- Function: keeps the end eye of a gas spring in the middle of its cross pin, inside a hollow bar of a tapping arm. One sits on each side of the eye.
- Pin: 11.97 mm diameter.
- Eye: 20 mm outside, 10 mm wide, centred in the bar.
- Bar: inner side faces 48 mm apart. Each part must enter through a slot 30 mm wide in the bar's underside, before the pin is pushed through.
- Above the pin, cable trunking starts 16 mm from its axis.
- Motion: the eye rocks a few degrees with each lift. Side load is slight, since the spring pushes square to the pin.
- Nobody can reach the place to grease it.
- Quantity: 600 a year.

On each side of the eye there is (48 - 10) / 2 = 19 mm to fill. The spacer is 18.8 mm long, so the eye keeps 0.4 mm of play in all and never binds between the bar's walls.

It is acetal, which slides on steel and aluminium without grease. A plain ring of this size is turned and parted off from rod, with no further work.

The 12.2 mm bore slips over the pin, and a lead-in at one end helps the pin find it. The outside is 18 mm, which leaves a wall of 2.9 mm, stays within the eye's own diameter and clears the trunking by 7 mm. At 18.8 mm long, each spacer passes the 30 mm slot lying across the bar and is then pushed to its side.

The model, in build123d:

```python
"""Eye spacer."""

from functools import cache
from build123d import *

LEAD_IN = 0.5
SPACER_D, SPACER_BORE, SPACER_L = 18, 12.2, 18.8
UP = (Align.CENTER, Align.CENTER, Align.MIN)


def half_section(*points):
    """A sketch of (radius, z) points, to be revolved about z."""
    with BuildSketch(Plane.XZ) as section:
        Polygon(*points, align=None)
    return section.sketch


def disc(d, bottom, top, mode=Mode.ADD):
    with Locations((0, 0, bottom)):
        Cylinder(d / 2, top - bottom, align=UP, mode=mode)


def sink(*points):
    """Cuts a hole of that half section below each current location."""
    with BuildPart() as cutter:
        revolve(half_section(*points), Axis.Z)
    add(cutter.part, mode=Mode.SUBTRACT)


def seat(d, depth, lead_in=LEAD_IN):
    """A flat-bottomed fitting bore with its lead-in."""
    sink((0, 0), (d / 2 + lead_in, 0), (d / 2, -lead_in), (d / 2, -depth), (0, -depth))


@cache
def make_eye_spacer():
    with BuildPart() as spacer:
        disc(SPACER_D, 0, SPACER_L)
        with Locations((0, 0, SPACER_L)):
            seat(SPACER_BORE, SPACER_L)
    return spacer.part


result = make_eye_spacer()
```
